Please design the sheet for one tooth of a small motor's stator. Twelve equal segments, each a 24 mm stack of 48 sheets, form the ring. Each is wound by itself, and the ring must hold together before it goes into the housing. The coil ends are potted in epoxy before that.

Measure from the motor axis, tooth along X. The housing bore is 54 mm and must grip the ring. The rotor inside is 34 mm across. Each tooth carries 70 turns of 0.4 mm wire over 0.2 mm paper, and a peak flux of 0.14 mWb at 250 Hz. A 2 mm dowel reaches in to radius 26 behind the middle of one tooth and must stop the ring from turning; the plastic end pieces need a locating place too. Peak torque on the whole ring is 1.91 Nm.

We use 576 a motor, 11.5 million a year, so scrap and press strokes count.

At 11.5 million a year only a press tool makes sense. I blank M400-50A sheet, 0.5 mm thick, and cut the whole outline in one blow so that tooth, joints and back run true to each other.

The tooth is 4.2 mm wide: 0.14 mWb over 4.2 × 24 mm is 1.4 T, short of saturation. Half that flux returns each way through the yoke, which is 2.2 mm at the joints, at about 1.3 T. It is thinnest between the dowel's groove and the corner of the winding space: 2.0 mm, at about 1.5 T, still short of saturation. The space left beside the tooth takes the 8.8 mm² of copper at a little over half full. A shoe 7.7 mm wide collects the rotor's flux, and its 34.8 mm bore leaves a 0.4 mm air gap.

One side carries a round tongue of 1.1 mm, the other a matching groove, so twelve segments line up in a true ring when they are pushed together. The tongue is a half circle without a hook, and does not keep the joints from pulling apart: a nest must hold the ring closed until the potting has set, which then holds it together on its way into the housing. The outside is 54.08 mm, which gives 0.08 mm for shrinking into the housing.

A groove in the back, 2.1 mm wide and reaching in to radius 25, takes the dowel. It sits behind the tooth, where the flux parts, and also locates the end pieces.

CAD program (CadQuery, mm):

```python
"""Stator lamination."""

import math
import cadquery as cq

FRAME = 60
HALF = FRAME / 2
FINE = 0.25
SHEET_T = 0.5
SLOTS, STATOR_D, STATOR_SHRINK, STATOR_BORE = 12, 54, 0.08, 34.8
TOOTH_W, SHOE_W, SHOE_TIP_X, SHOE_X, YOKE_X = 4.2, 7.7, 17.6, 18.4, 24  # a tooth points along X
TONGUE_D, TONGUE_R = 1.1, 25.95
KEY_GROOVE_W = 2.1
KEY_GROOVE_X = 25


def polar(radius, angle):
    return radius * math.cos(math.radians(angle)), radius * math.sin(math.radians(angle))


def lean(height, angle):
    return height * math.tan(math.radians(angle))


def mirrored(corners):
    return corners + [(x, -y) for x, y in reversed(corners)]


def on_joint(x):
    """A point on the plane where two segments meet."""
    return x, lean(x, 180 / SLOTS)


def tongue(side):
    return (
        cq.Workplane("XY")
        .moveTo(*polar(TONGUE_R, side * 180 / SLOTS))
        .circle(TONGUE_D / 2)
        .extrude(SHEET_T)
    )


ring = (
    cq.Workplane("XY")
    .circle((STATOR_D + STATOR_SHRINK) / 2)
    .circle(STATOR_BORE / 2)
    .extrude(SHEET_T)
)

key_groove = (
    cq.Workplane("XY")
    .moveTo(KEY_GROOVE_X + KEY_GROOVE_W, 0)
    .slot2D(2 * KEY_GROOVE_W, KEY_GROOVE_W)
    .extrude(SHEET_T)
)

lamination = (
    cq.Workplane("XY")
    .polyline(mirrored([
        (STATOR_BORE / 2 - 1, SHOE_W / 2),
        (SHOE_TIP_X, SHOE_W / 2),
        (SHOE_X, TOOTH_W / 2),
        (YOKE_X, TOOTH_W / 2),
        on_joint(YOKE_X),
        on_joint(HALF),
    ]))
    .close()
    .extrude(SHEET_T)
    # the corners of the shoe and the roots of the tooth
    .edges("|Z")
    .edges(cq.selectors.BoxSelector(
        (SHOE_TIP_X - 0.5, -SHOE_W / 2 - 0.5, -1),
        (YOKE_X + 0.5, SHOE_W / 2 + 0.5, SHEET_T + 1),
    ))
    .fillet(FINE)
    .intersect(ring)
    .union(tongue(1))
    .cut(tongue(-1))
    .cut(key_groove)
)

result = lamination
```
